Please design the piece that keeps a toothed pulley on its motor shaft in a robot's shoulder. The shaft is 19 mm in diameter, with an M6 thread in its end. The pulley's end face, a ring from 19 to 29 mm in diameter, stands 0.3 mm beyond the shaft's end. A key carries the torque, so your piece only stops the pulley from creeping off.

The belt is changed with everything in place. It is slipped over this end of the pulley, so nothing may be larger than 58 mm across, the bottom of the tooth grooves. The next wall is 14 mm beyond the pulley's end, and the belt has to pass through that gap too. The space is dry and closed. We need 300 a year.

A plain washer-like disc does this: 29 mm across, 1.5 mm thick, with a 6.6 mm hole for an M6 screw. It is laser-cut from mild steel sheet and zinc-plated, which needs no tool at 300 a year.

The diameter matches the pulley's end ring, so the disc covers the whole bearing face and leaves no edge for the belt to catch on. At 29 mm it is half the 58 mm limit. A larger disc would guide the belt, but it would then have to come off at each belt change.

Because the pulley stands 0.3 mm beyond the shaft, the disc presses on the pulley before it can touch the shaft. The thin sheet, under a low screw head, keeps most of the 14 mm gap free for the belt.

CAD program (FreeCAD, mm):

```python
"""J2 motor pulley disc."""

import FreeCAD as App
import Part
from FreeCAD import Vector

CLEARANCE = {3: 3.4, 4: 4.5, 5: 5.5, 6: 6.6, 8: 9, 10: 11}

# the motor's shaft and the screw in its end
shaft = 19
end_screw = 6

PULLEY_FLANGE = 1.5


def disc(d, hole):
    part = Part.makeCylinder(d / 2, PULLEY_FLANGE)
    return part.cut(Part.makeCylinder(hole / 2, PULLEY_FLANGE + 2, Vector(0, 0, -1)))


# with a rim it guides the belt; without, as here, it only holds the pulley, and the belt slides on over it
result = disc(shaft + 10, CLEARANCE[end_screw])
Part.show(result)
```
